In a hard belly landing a drone's battery pushes forward with 98 N through a soft pad 44 mm wide and 32 mm high, and this piece has to stop it. It stands upright on a flat floor that is 45 mm wide there, ahead of two 3 mm side walls, whose 20 mm high tabs point forward 26.5 mm either side of the centre and are centred 21 mm above the floor. The skin round it is 70 mm across at its widest, 23 mm above the floor, but only 59 mm at floor level, and we need 2,000 pieces a year.

A flat plate across the front ends of the two walls does this, laser-cut from 3 mm birch plywood so that it glues to the wooden floor and walls.

It is 63 mm wide, to leave 3.4 mm of wood outside each slot, and 42 mm high, so it backs the whole pad. The slots are 3.2 x 20.2 mm and sit at mid-height, so the piece fits either way up. With square corners it would be 63 mm wide at floor level, where the skin leaves 59. I cut all four corners by 9 mm, which also brings the foot to the floor's 45 mm.

As a beam on the two walls, 53 mm apart, it bends with 49 N x 15.5 mm = 0.76 N m. The section of 42 x 3 mm has 63 mm³, so the stress is 12 MPa, low for birch plywood along its face grain. The face grain must therefore run along the 63 mm width, and the cutting drawing must say so. With the grain upright, the 1 mm middle ply of three-ply board carries almost alone: its section is 7 mm³ and its stress 109 MPa, about where birch breaks. The push tends to draw it off the tabs, so the joints must be glued all round.

The model, in CadQuery:

```python
"""Nose former, drawn lying flat: y is up, with the floor at y = -55, and z points forward."""

import cadquery as cq

PLY = 3
TAB, TAB_PLAY = 20, 0.2
BATTERY_TRAY = (-243, 66, -55)  # front, rear, upper face
STIFFENER_X = 25
NOSE_FORMER = (63, 42, 9)
NOSE_FORMER_TAB_Z = -34


def nose_former(thickness):
    width, height, corner = NOSE_FORMER
    former = (
        cq.Workplane("XY", origin=(0, BATTERY_TRAY[2] + height / 2, 0))
        .rect(width, height)
        .extrude(thickness)
        .edges("|Z")
        .chamfer(corner)
    )
    slots = (
        cq.Workplane("XY", origin=(0, NOSE_FORMER_TAB_Z, 0))
        .rarray(2 * STIFFENER_X + PLY, 1, 2, 1)
        .rect(PLY + TAB_PLAY, TAB + TAB_PLAY)
        .extrude(thickness)
    )
    return former.cut(slots)


result = nose_former(PLY)
```
